Four cuvettes, each 12.5 mm square and 45 mm tall, ride in this holder through the beam of a spectrophotometer. The datum is the middle of the carriage's top face: cuvettes stand in a row along y at 15 mm pitch, the beam runs along x at 17 mm height and must cross them 15 mm above their feet, M3 threads for fixing lie at x -17, y ±15, and a leaf spring on the -x side presses each cuvette toward +x with 2 to 3 N through two prongs 10 mm apart, some 25 mm up. The same screws clamp the spring on the holder's foot; it stands at x -11.5 and leans in at 45° from 18 mm up. The chamber leaves 66.4 mm along y. Water and ethanol get spilt and must run out, cuvettes must stand upright, and 2,000 holders are needed a year.

Upright cuvettes and a moulding's draft work against each other. The pockets settle it with opposed drafts: the sides are 12.7 mm at the floor, while the two datum corners are at size near the top. The spring then presses the cuvette against the wall at the floor and the corners near the top, which lie in one upright plane.

Glass-filled PBT is stiff and withstands water and ethanol. A 2 mm foot sets the beam height. The pockets are 30 mm deep, so 15 mm of cuvette stands out to be gripped. Neighbouring pockets share walls 2.3 mm thick where the pockets are at size; draft thins them to 1.8 mm, the rounded corners to 1.2 mm and the lead-in to 0.8 mm at the rim. The foot is 65.5 mm long, inside the room given.

- The beam passes through slots about 7.4 mm wide at its height, open at the top so that the mould can draw.
- The -x wall is cut away higher up for the spring's prongs.
- Pocket corners are rounded outward to clear the cuvette's edges.
- A gutter round each floor and a groove under the foot carry spills away.

The model, in CadQuery:

```python
"""Cell holder."""

import math
import cadquery as cq


def tan(angle):
    return math.tan(math.radians(angle))


BEAM_HEIGHT = 15
POCKET = 12.7
CELL_PITCH = 15
HOLDER_FOOT = 2
HOLDER_H = 32
RELIEF_D, RELIEF_AT, GUTTER, GUTTER_R = 1.5, POCKET / 2 - 0.5, 1.3, 0.6
CELLS = [(0, CELL_PITCH * (k - 1.5)) for k in range(4)]
STROKE = 3 * CELL_PITCH
HOLDER_SCREWS = [(-17, y) for y in (-15, 15)]
LEAF_KNEE = 16


def block(centre, z, size, height, radius=0, draft=0):
    """A prism from z, upward or downward, that narrows by its draft."""

    def profile(inset):
        sketch = cq.Sketch().rect(size[0] - 2 * inset, size[1] - 2 * inset)
        return sketch.vertices().fillet(radius - inset) if radius else sketch

    end = profile(abs(height) * tan(draft)).moved(cq.Location(cq.Vector(0, 0, height)))
    return cq.Workplane("XY", origin=(*centre, z)).placeSketch(profile(0), end).loft()


def boss(centre, z, tip, d, draft=1.5):
    """A drafted boss from z to its tip, which is d across."""
    root = d + 2 * abs(tip - z) * tan(draft)
    cone = cq.Solid.makeCone(root / 2, d / 2, abs(tip - z), cq.Vector(*centre, z), cq.Vector(0, 0, tip - z))
    return cq.Workplane(obj=cone)


def pocket_lanes():
    """The beam's lane and the spring's side of a pocket, which leave its two datum corners."""
    return [block((x, 0), -HOLDER_FOOT, (20, width), HOLDER_H, draft=-3) for x, width in ((0, 5.6), (-8.5, 20))]


def corner_reliefs(side, z, tip):
    """Two corners of a pocket, rounded outward so that they clear the cuvette's edges."""
    return [boss((side * RELIEF_AT, s * RELIEF_AT), z, tip, RELIEF_D, 0.5) for s in (-1, 1)]


def pocket_corners():
    top = HOLDER_H - HOLDER_FOOT - 1.5
    corners = block((0, 0), top, (POCKET, POCKET), -top - HOLDER_FOOT, RELIEF_D / 2, -0.5)
    for relief in corner_reliefs(1, -HOLDER_FOOT, HOLDER_H - HOLDER_FOOT):
        corners = corners.union(relief)
    for lane in pocket_lanes():
        corners = corners.cut(lane)
    return corners


def round_bottom(room):
    return room.edges("<Z").fillet(GUTTER_R)


def cell_pocket():
    """Opposed drafts hold the cuvette upright: the sides are at size at the floor, the datum corners at the top."""
    depth = HOLDER_H - HOLDER_FOOT
    sides = round_bottom(block((0, 0), -GUTTER_R, (POCKET, POCKET), depth + GUTTER_R, RELIEF_D / 2, -0.5))
    beam_lane, spring_side = pocket_lanes()
    pocket = sides.intersect(beam_lane).union(sides.intersect(spring_side))
    for relief in corner_reliefs(-1, depth, -GUTTER_R):
        pocket = pocket.union(round_bottom(relief))
    return (
        pocket
        .cut(block((0, 0), 0, [POCKET - 2 * GUTTER] * 2, -HOLDER_FOOT, 1, -30))  # the cuvette stands above the rounded gutter
        .union(pocket_corners())
        .union(block((0, 0), depth, (POCKET + 1.5, POCKET + 1.5), -2, draft=25))  # lead-in
        .union(beam_lane.cut(cq.Workplane("XY").box(30, 30, 2 * (BEAM_HEIGHT - 7))))
        .union(block((-POCKET / 2 - 1, 0), LEAF_KNEE + 1, (4, POCKET + 0.5), depth, draft=-0.5))  # the spring reaches in here
    )


length = STROKE + POCKET + 4.8
holder = (
    cq.Workplane("XY", origin=(-5.5, 0, 0))
    .box(32, length + 3, HOLDER_FOOT, centered=(True, True, False))
    .edges("|Z").fillet(2)
    .union(block((0, 0), HOLDER_FOOT, (POCKET + 4.8, length), HOLDER_H - HOLDER_FOOT, 1, 0.5))
    .edges(
        cq.selectors.BoxSelector(
            (-POCKET / 2 - 2.9, -length / 2 - 0.5, HOLDER_FOOT - 0.1),
            (POCKET / 2 + 2.9, length / 2 + 0.5, HOLDER_FOOT + 0.1),
            boundingbox=True,
        )
    )
    .fillet(1.2)
)

pocket = cell_pocket()
for x, y in CELLS:
    holder = holder.cut(pocket.translate((x, y, HOLDER_FOOT)))

# spills run out below the pockets' corners
holder = holder.cut(
    cq.Workplane("XY", origin=(3, 0, 0)).box(2.4, length + 4, 0.6, centered=(True, True, False))
)
holder = holder.cut(cq.Workplane("XY").pushPoints(HOLDER_SCREWS).circle(1.6).extrude(HOLDER_FOOT))

result = holder
```
